Please design the part that carries the motor's cage on the spindle of a small vacuum pump and spaces its two bearings. Measure from the upper face of the lower bearing's inner ring. The upper inner ring starts at 47 mm. Both inner rings are 12.5 mm outside; the outer rings, which stand still, begin at 13.1 mm. The cage has a 12.00 mm bore, is 26 mm long and must sit from 15 to 41 mm, shrunk on. It is fitted first; then the assembly slides over the shaft from its lower end. The shaft is stainless steel 420, 8.00 mm thick, and 7.9 mm between 12 and 43 mm. An M6 nut at 2 N m clamps rings and spacer with about 2 / (0.2 × 0.006) = 1,700 N. Everything turns at 60,000 rpm in 0.5 mbar and carries at most 150 W. We build 3,000 pumps a year.

The sleeve sets the bearing distance and holds the cage, so its faces and diameters matter more than its strength. It is turned from stainless 420, the shaft's own steel, so the clamping force does not drift with heat. It is hardened first, then honed and ground, which removes the distortion. The ends are parallel within 0.01 mm, because a skewed face would bend the shaft when the nut is tightened.

The seat is 12.04 mm, a 0.04 mm shrink fit, and a 15 mm collar stops the cage at 41 mm. That fit squeezes the bore. Closed by only half of it, an 8.01 mm bore would shrink to 7.99 mm and jam on the shaft's lower journal. The bore is therefore opened to 8.3 mm from 12 to 43 mm and guides only at its ends.

Both ends taper to 11.2 mm, so they press on the inner rings alone. There the clamp gives 1,700 / 48 = 35 MPa.

The model, in build123d:

```python
"""Motor sleeve."""

from build123d import *

BEARING_W = 7
SHAFT_R = 4
UPPER_Z = 75
LOWER_Z = 21
CAGE_Z = 43
CAGE_H = 26
SLEEVE_R = 6
SLEEVE_BORE = SHAFT_R + 0.005
CAGE_SHRINK = 0.02
WAIST_ENDS = (CAGE_Z - 3, CAGE_Z + CAGE_H + 2)
SLEEVE_RELIEF = SHAFT_R + 0.15


def groove(r, floor, start, end):
    return [(r, start), (floor, start), (floor, end), (r, end)]


SLEEVE_L, COLLAR_Z = UPPER_Z - LOWER_Z - BEARING_W, CAGE_Z + CAGE_H - LOWER_Z - BEARING_W
SLEEVE = [(SLEEVE_R - 0.4, 0), (SLEEVE_R + CAGE_SHRINK, 1), (SLEEVE_R + CAGE_SHRINK, COLLAR_Z), (7.5, COLLAR_Z), (7.5, SLEEVE_L - 3), (SLEEVE_R - 0.4, SLEEVE_L)]
SLEEVE_CHAMBER = [(r, z - LOWER_Z - BEARING_W) for r, z in groove(SLEEVE_BORE, SLEEVE_RELIEF, *WAIST_ENDS)]
outline = [(SLEEVE_BORE, 0), *SLEEVE, (SLEEVE_BORE, SLEEVE_L), *SLEEVE_CHAMBER[::-1]]

with BuildPart() as part:
    with BuildSketch(Plane.XZ):
        Polygon(*outline, align=None)
    revolve(axis=Axis.Z)

result = part.part
```
